- Left foot of a walking robot of 290 g, which at times stands on this foot alone.
- Datum: floor under the hip axis; x outward, y rearward, z up, mm.
- It holds the ankle servo: 22.2 × 11.8 × 27.4, shaft forward on the axis x 0, z 12, tip at y −15.4, spline 3.6 long. The horn on it has a hub 7 across, which turns in the foot's front wall. The case extends outward; tabs 32 long, 8.9 behind the tip, holes 28 apart. The lead leaves on the inner side, 23 behind the tip.
- The leg's fork, 14 wide, has its cheeks' inner faces at y −18.4 and 18.6. A 5 mm pin comes through the rear one to y 15.3. Roll is ±25°.
- The right foot is the mirror image about x −15; both hips turn together, up to 30°, with the ankles a quarter cycle behind. To steer, one hip swings up to 8° less than the other.
- The body's weight acts at x −15 when upright. A lean brings 51 N.
- 50 a year, level tables.

Balance wants the sole to reach inward, but the other foot limits it. At 30° the ankles are level, and half the distance between the hips shrinks to 15 × cos 30° = 13 mm. The sole ends at 12, which leaves 1 mm a side, and with its lower edge chamfered by 0.4 mm the body need shift only 3.4 mm to stand over it. In a turn, with one hip at 30° and the other at 22°, the rounded corner of one sole still passes 0.56 mm from the other.

The foot is a PLA tray of 40.5 × 55 mm with a 5 mm rim and a block for the servo, printed sole down. Supports in the servo's room come out through the sole.

The servo takes the same way. It goes up through the sole, then 3.9 mm forward, so its spline passes the front wall and its tabs come to lie over ledges at z 6. One screw, driven from behind, holds the outer tab. The inner tab is shut in by ledge and roof, because the lead lies behind it.

A hood covers the servo's base. Its 2 mm rear wall has a 5.4 mm eye that turns on the pin, so the servo's bush does not carry the leg alone.

CAD program (build123d, mm):

```python
"""Left foot."""

from build123d import *

FROM_BASE = (Align.CENTER, Align.CENTER, Align.MIN)
FROM_TOP = (Align.CENTER, Align.CENTER, Align.MAX)
WALL = 2
POCKET_PLAY = 0.3  # a side, round a servo
RUN_PLAY = 0.4  # off a peg's diameter, and between a cheek and what turns in it
LEAD_IN = 0.4
PILOT_D = 1.6
HEAD_CLEAR_D = 4.5
PLUG_WAY = (9, 4)  # passage for a servo plug
SERVO_L, SERVO_W, SERVO_H = 22.2, 11.8, 27.4
SERVO_MID = (SERVO_L - SERVO_W) / 2
TAB_SPAN = 32
TAB_T = 2.5
TAB_PITCH = 28
TAB_FRONT = 8.9
TAB_HOLES = (SERVO_MID - TAB_PITCH / 2, SERVO_MID + TAB_PITCH / 2)
LEAD_EXIT = 23
SPLINE_H = 3.6
POCKET_L, POCKET_W, POCKET_SPAN = (size + 2 * POCKET_PLAY for size in (SERVO_L, SERVO_W, TAB_SPAN))
HORN_TOP = 4.6
HUB_BORE = 7.5
TAB_SCREW = (2, 8)
LEG_D = 45
LEG_FRONT_WALL = 2.5
ANKLE_Z = 12
ANKLE_PIN_D = 5
ANKLE_SERVO_Y = -LEG_D / 2 + LEG_FRONT_WALL + HORN_TOP
ANKLE_RETREAT = SPLINE_H + 2 * POCKET_PLAY
TAIL_Y = ANKLE_SERVO_Y + SERVO_H + ANKLE_RETREAT + WALL
FOOT_IN, FOOT_OUT, TOE_Y, HEEL_Y, FOOT_R = 12, 28.5, -27.5, 27.5, 3.5
SOLE_T, RIM_H, RIM_HOLE_D = 2.5, 5, 2.8
BLOCK_OUT, BLOCK_FRONT_Y, BLOCK_BACK_Y, BLOCK_H, BLOCK_BEVEL = 22.6, -17, 9.5, 23, 1
TAIL_H = 19.8  # hood over the servo's base
LEDGE_Z = 6  # under the servo's tabs
WIRE_D = 1.2


def across_y(y):
    """Sketch plane at y with x to the right and z up; it extrudes toward the front."""
    return Plane.XZ.offset(-y)


def block(x, y, z, mode=Mode.ADD):
    """Box between two values on each axis."""
    with Locations((sum(x) / 2, sum(y) / 2, sum(z) / 2)):
        return Box(*(abs(b - a) for a, b in (x, y, z)), mode=mode)


def rounded(length, width, radius, z, at=(0, 0)):
    with BuildSketch(Plane.XY.offset(z)) as outline:
        with Locations(at):
            RectangleRounded(length, width, radius)
    return outline.sketch


def tub(length, width, radius, z0, z1, bevel, at=(0, 0)):
    """Round-cornered prism whose lower edge is bevelled."""
    with BuildPart() as solid:
        extrude(rounded(length, width, radius, z0, at), z1 - z0)
        chamfer(solid.edges().group_by(Axis.Z)[0], bevel)
    return solid.part


def bore(plane, d, depth):
    """Hole from the plane against its normal, with a lead-in."""
    with BuildPart() as tool:
        with Locations(plane):
            Cylinder(d / 2, depth, align=FROM_TOP)
            Cone(d / 2, d / 2 + LEAD_IN, LEAD_IN, align=FROM_TOP)
    return tool.part


width, length, middle = FOOT_IN + FOOT_OUT, HEEL_Y - TOE_Y, ((FOOT_OUT - FOOT_IN) / 2, (HEEL_Y + TOE_Y) / 2)
case_x = (SERVO_MID - POCKET_L / 2, SERVO_MID + POCKET_L / 2)
tab_y, base_y, roof_z = ANKLE_SERVO_Y + TAB_FRONT, TAIL_Y - WALL, ANKLE_Z + POCKET_W / 2
with BuildPart() as housing:
    block((-FOOT_IN, BLOCK_OUT), (BLOCK_FRONT_Y, BLOCK_BACK_Y), (SOLE_T, BLOCK_H))
    chamfer(housing.edges().filter_by_position(Axis.Z, SOLE_T + 1, BLOCK_H), BLOCK_BEVEL)
with BuildPart() as foot:
    add(tub(width, length, FOOT_R, 0, RIM_H, LEAD_IN, middle))
    extrude(rounded(width - 2 * WALL, length - 2 * WALL, FOOT_R - WALL, SOLE_T, middle), RIM_H, mode=Mode.SUBTRACT)
    add(housing.part)
    add(bore(Plane((0, TOE_Y, RIM_H / 2), z_dir=(0, -1, 0)), RIM_HOLE_D, WALL + 1), mode=Mode.SUBTRACT)

    # Hood over the servo's base, with the eye that turns on the ankle pin
    with BuildSketch(Plane.YZ.offset(case_x[0] - WALL)):
        Polygon((BLOCK_BACK_Y, SOLE_T), (TAIL_Y, SOLE_T), (TAIL_Y, TAIL_H), (BLOCK_BACK_Y, BLOCK_H - BLOCK_BEVEL), align=None)
    extrude(amount=POCKET_L + 2 * WALL)
    add(bore(Plane((0, TAIL_Y, ANKLE_Z), z_dir=(0, 1, 0)), ANKLE_PIN_D + RUN_PLAY, WALL), mode=Mode.SUBTRACT)

    # The servo goes up through the sole and then forward, until its tabs lie on two ledges: rooms for case, tabs, horn and lead
    tabs_x, ledge_y = (SERVO_MID - POCKET_SPAN / 2, SERVO_MID + POCKET_SPAN / 2), tab_y + SPLINE_H
    block(case_x, (ANKLE_SERVO_Y - POCKET_PLAY, base_y), (0, roof_z), Mode.SUBTRACT)
    block(tabs_x, (ledge_y, tab_y + TAB_T + ANKLE_RETREAT), (0, roof_z), Mode.SUBTRACT)
    block(tabs_x, (tab_y, ledge_y), (LEDGE_Z, roof_z), Mode.SUBTRACT)
    add(bore(Plane((0, BLOCK_FRONT_Y, ANKLE_Z), z_dir=(0, -1, 0)), HUB_BORE, WALL), mode=Mode.SUBTRACT)
    block((case_x[0] - PLUG_WAY[1], case_x[0]), (ANKLE_SERVO_Y + LEAD_EXIT - WALL, base_y), (0, ANKLE_Z + 2 * WIRE_D), Mode.SUBTRACT)

    # The outer tab takes a screw, driven from behind; the inner one, on the side of the lead, is shut in by ledge and roof
    screw_x = TAB_HOLES[1]
    with BuildSketch(across_y(tab_y)):
        with Locations(((SERVO_MID + screw_x) / 2, ANKLE_Z)):
            SlotCenterToCenter(TAB_PITCH / 2, HEAD_CLEAR_D)
    extrude(amount=tab_y - base_y, mode=Mode.SUBTRACT)
    add(bore(Plane((screw_x, tab_y, ANKLE_Z), z_dir=(0, 1, 0)), PILOT_D, TAB_SCREW[1] - 1), mode=Mode.SUBTRACT)
    with Locations(Plane((screw_x, base_y, ANKLE_Z), z_dir=(0, 1, 0))):
        Cylinder(HEAD_CLEAR_D / 2, WALL, align=FROM_BASE, mode=Mode.SUBTRACT)

result = foot.part
```
